The rear end of a robot's joint drive holds a round circuit board and has to be closed against soil and dripping water. The closure also keeps the bearing plate in front of the board in place.

Depths are from the housing's rear rim, inward positive:

- Housing: 48 mm outside, 44.4 mm bore. At the plug its wall is open from the rim, 14.4 mm wide down to 3.3 and 12.1 mm wide down to 5.6.
- Bearing plate: rear face at 5.5, to be held there. At the plug it has a tongue, 12 mm wide, that reaches back to 4 and out through the housing's wall.
- Board: 36.4 mm across, rear face at 2.8, with components up to 2.5 mm high on it.
- Socket on the board: 14 mm wide, from 12 mm off the axis out to the side, reaching 0.8 beyond the rim. A plug enters it from the side.
- Housing holes: five radial, 2.9 mm, at depth 2.8, at 30, 60, 180, 300 and 330 degrees from the plug. Those at 30 and 330 also hold the plug's clamp.

The drive should stay short. 900 a year are needed.

A round closure with a spigot suits turning, and 6061 takes threads directly. The spigot is 44.36 mm across and reaches 5.5 mm into the housing, where its rim backs the bearing plate. Inside, a 37.4 mm room clears the board by 0.5 all round.

The floor is 1.8 mm thick and leaves 3 mm behind the board. The socket reaches deeper, so a milled window 14.4 mm wide opens the wall for the plug and the bearing plate's tongue, and sinks into the floor. It leaves 1 mm there: the back stays shut, and only the side is open.

Plug and clamp alone don't close that side against water. The plug is as wide as the socket and reaches as far back, so 0.2 mm stays open beside it and behind it, and the clamp is open to the rear. Water that drips on the cap can creep in to the board. The plug therefore needs a bead of neutral-curing silicone all round, where it meets cap and housing, with the clamp put on while the bead is wet.

The spigot wall is 3.5 mm thick so that the five M2.5 screws find their threads in it. Radial screws need no bosses or heads behind the drive. The cap therefore adds only 2 mm to its length.

The model, in build123d:

```python
"""Rear cap.

z = 0 is the front face of the drive's housing, whose rear rim lies at z = -50: a depth in the brief is z + 50. The plug is on the side of +x.
The lines on stops and joints serve only the gripper's kind of cap.
"""

import math
from build123d import *

STOP_ANGLES = {"waist": (-153, 153), "shoulder": (0, 203), "elbow": (0, 183), "roll": (-123, 123)}
CLEAR = {2: 2.4, 2.5: 2.9, 3: 3.4, 4: 4.5, 5: 5.5, 6: 6.6, 8: 9}
SUNK_HEAD = 2.24  # ISO 10642: head diameter over thread diameter
LEAD_IN = 0.3
DRIVE_D, DRIVE_L = 48, 52
MOUNT_CIRCLE, OUTPUT_CIRCLE = 42, 25
FLANGE_Z = 5
PILOT_D = 16
SEAM_Z = -7.5
HOUSING_FRONT = SEAM_Z - 0.2
DOWELS = {"seam": (3, 8), "block": (4, 10), "waist stop": (4, 12), "stop": (4, 16)}  # ISO 8734
STOP_PLAY = 0.15
B6801 = (12, 21, 5, 14.9)
CAP_BORE = 44.4
END_PLATE_BACK = -44.5
HOUSING_BACK = -50
CAP_ROOM, CAP_FLOOR, CAP_SCREW_Z = 37.4, -50.2, -47.2
SOCKET_W = 14
WINDOW_X = 9.8
WINDOW_W = SOCKET_W + 0.4
WINDOW_FLOOR = -51
CLAMP_ANGLE = 30
SPIGOT_D, SPIGOT_H = 22, 4
GRIPPER_CAP_L = 55
PLAY = 0.04
WAIST_Z = 40
SHOULDER_X = 20
SHOULDER_Z = 33
UPPER_ARM = 264
ROLL_X = 30
WRIST_PLUGS = -60


def facing(origin, normal, x_dir=None):
    """A place whose z axis looks along normal."""
    return Plane(origin, x_dir=x_dir or ((0, 1, 0) if abs(normal[0]) > 0.9 else (1, 0, 0)), z_dir=normal).location


def circle_of(diameter, count, start=0, z=0):
    return [Rot(0, 0, start + 360 * k / count) * Pos(diameter / 2, 0, z) for k in range(count)]


def polygon(points):
    return Face(Wire.make_polygon([Vector(*p) for p in points]))


def turn(profile, mode=Mode.ADD):
    """Revolves (diameter, z) corners about z."""
    revolve(Plane.XZ * polygon([(d / 2, z) for d, z in profile]), Axis.Z, mode=mode)


def drill(places, d, depth, blind=False, sunk=0, bore=None):
    """Holes down each place's -z: plain, with the drill's point, countersunk to a diameter, or counterbored (diameter, depth)."""
    mouth = [(sunk / 2, 0), (d / 2, (d - sunk) / 2)] if sunk else [(bore[0] / 2, 0), (bore[0] / 2, -bore[1]), (d / 2, -bore[1])] if bore else [(d / 2, 0)]
    cutter = Solid.revolve(Plane.XZ * polygon([(0, 0), *mouth, (d / 2, -depth), (0, -depth - 0.18 * d * blind)]), 360, Axis.Z)
    with Locations(*places):
        add(cutter, mode=Mode.SUBTRACT)


def countersink(places, m, depth):
    drill(places, CLEAR[m], depth, sunk=SUNK_HEAD * m)


STOP_PIN = Pos(-MOUNT_CIRCLE / 2, 0, 0)
CAP_SCREWS = [spot * Rot(0, 90, 0) for spot in circle_of(DRIVE_D, 3, 60, CAP_SCREW_Z)]
CLAMP_SCREWS = [Rot(0, 0, way * CLAMP_ANGLE) * Pos(DRIVE_D / 2, 0, CAP_SCREW_Z) * Rot(0, 90, 0) for way in (-1, 1)]
C = 2 * LEAD_IN  # what a lead-in chamfer takes off a diameter


def cap_profile(kind):
    """rear: flat; pitch: with a spigot for the link's plate; idler: with a stub for the bearing too; gripper: thick, to screw onto a flange."""
    back, spigot = -(GRIPPER_CAP_L if kind == "gripper" else DRIVE_L), -DRIVE_L - SPIGOT_H
    stub = -DRIVE_L - FLANGE_Z
    centre = {"rear": [(0, back), (0, CAP_FLOOR)], "gripper": [(PILOT_D + C, back), (PILOT_D, back + LEAD_IN), (PILOT_D, back + 3), (0, back + 3), (0, CAP_FLOOR)],
              "pitch": [(SPIGOT_D - PLAY, back), (SPIGOT_D - PLAY, spigot + LEAD_IN), (SPIGOT_D - PLAY - C, spigot), (0, spigot), (0, CAP_FLOOR)],
              "idler": [(SPIGOT_D - PLAY, back), (SPIGOT_D - PLAY, spigot + LEAD_IN), (SPIGOT_D - PLAY - C, spigot), (14, spigot), (14, stub), (B6801[0], stub),
                        (B6801[0], stub - B6801[2] + LEAD_IN), (B6801[0] - C, stub - B6801[2]), (0, stub - B6801[2]), (0, CAP_FLOOR)]}[kind]
    rim = [(DRIVE_D, back)] if kind == "gripper" else [(DRIVE_D, back + 0.6), (DRIVE_D - 1.2, back)]
    return [(CAP_ROOM, CAP_FLOOR), (CAP_ROOM, END_PLATE_BACK), (CAP_BORE - PLAY - C, END_PLATE_BACK), (CAP_BORE - PLAY, END_PLATE_BACK - LEAD_IN), (CAP_BORE - PLAY, HOUSING_BACK),
            (DRIVE_D, HOUSING_BACK), *rim, *centre]


GRIPPER_CAP_SCREWS = circle_of(OUTPUT_CIRCLE, 3, 60, CAP_FLOOR)


def socket_window(top, bottom):
    with BuildSketch(Plane.XY.offset(top)) as window:
        with Locations((WINDOW_X + 10, 0)):
            RectangleRounded(20, WINDOW_W, 2.1)
    extrude(window.sketch, bottom - top, mode=Mode.SUBTRACT)


WAIST_DRIVE = facing((0, 0, WAIST_Z), (0, 0, 1), (0, 1, 0))
SHOULDER_DRIVE = facing((SHOULDER_X, -DRIVE_L / 2, SHOULDER_Z), (0, -1, 0), (-1, 0, 0))
ELBOW_DRIVE = facing((UPPER_ARM, -DRIVE_L / 2, 0), (0, -1, 0), (-1, 0, 0))
ROLL_DRIVE = facing((ROLL_X - FLANGE_Z, 0, 0), (1, 0, 0)) * Rot(0, 0, WRIST_PLUGS)
GRIPPER_DRIVE = facing((GRIPPER_CAP_L, 0, 0), (1, 0, 0)) * Rot(0, 0, WRIST_PLUGS)
WAIST_OUTPUT = Pos(0, 0, -FLANGE_Z)
FORK_OUTPUT = facing((0, -DRIVE_L / 2, 0), (0, -1, 0))
ROLL_OUTPUT = facing((-FLANGE_Z, 0, 0), (1, 0, 0))
TURNS = {"waist": lambda angle: Pos(0, 0, WAIST_Z + FLANGE_Z) * Rot(0, 0, angle),
         "shoulder": lambda angle: Pos(SHOULDER_X, 0, SHOULDER_Z) * Rot(0, angle - 180, 0),
         "elbow": lambda angle: Pos(UPPER_ARM, 0, 0) * Rot(0, 180 - angle, 0),
         "roll": lambda angle: Pos(ROLL_X, 0, 0) * Rot(angle, 0, 0)}
STOPS = {"waist": (WAIST_DRIVE, WAIST_OUTPUT, "waist stop"), "shoulder": (SHOULDER_DRIVE, FORK_OUTPUT, "stop"), "elbow": (ELBOW_DRIVE, FORK_OUTPUT, "stop"), "roll": (ROLL_DRIVE, ROLL_OUTPUT, "stop")}


def stop_path(axis, frame=Location()):
    """The arc that the stop pin of a drive runs on, in the link that it turns, on the floor of its track."""
    (seat, _, pin), (low, high) = STOPS[axis], STOP_ANGLES[axis]
    play, tip = math.degrees(2 * STOP_PLAY / MOUNT_CIRCLE), Pos(0, 0, HOUSING_FRONT + DOWELS[pin][1] + 0.3)
    return Edge.make_three_point_arc(*((frame * TURNS[axis](angle).inverse() * seat * STOP_PIN * tip).position for angle in (low + play, (low + high) / 2, high - play)))


def stop_track(axis, frame=Location()):
    _, output, pin = STOPS[axis]
    path, (d, length) = stop_path(axis, frame), DOWELS[pin]
    floor = Plane(path.arc_center, z_dir=Plane(frame * output).z_dir)
    with BuildSketch(floor) as track:
        SlotArc(floor.to_local_coords(path), d + 2 * STOP_PLAY)
    extrude(track.sketch, HOUSING_FRONT + length + 0.3, dir=-floor.z_dir, mode=Mode.SUBTRACT)


kind = "rear"

with BuildPart() as cap:
    turn(cap_profile(kind))
    socket_window(END_PLATE_BACK, WINDOW_FLOOR)  # the floor stays shut; plug, clamp and a bead of silicone close the side
    drill(CAP_SCREWS + CLAMP_SCREWS, 2.5, 6)
    if kind == "gripper":
        countersink(GRIPPER_CAP_SCREWS, 3, GRIPPER_CAP_L + CAP_FLOOR)
        stop_track("roll", GRIPPER_DRIVE.inverse())

result = cap.part
```
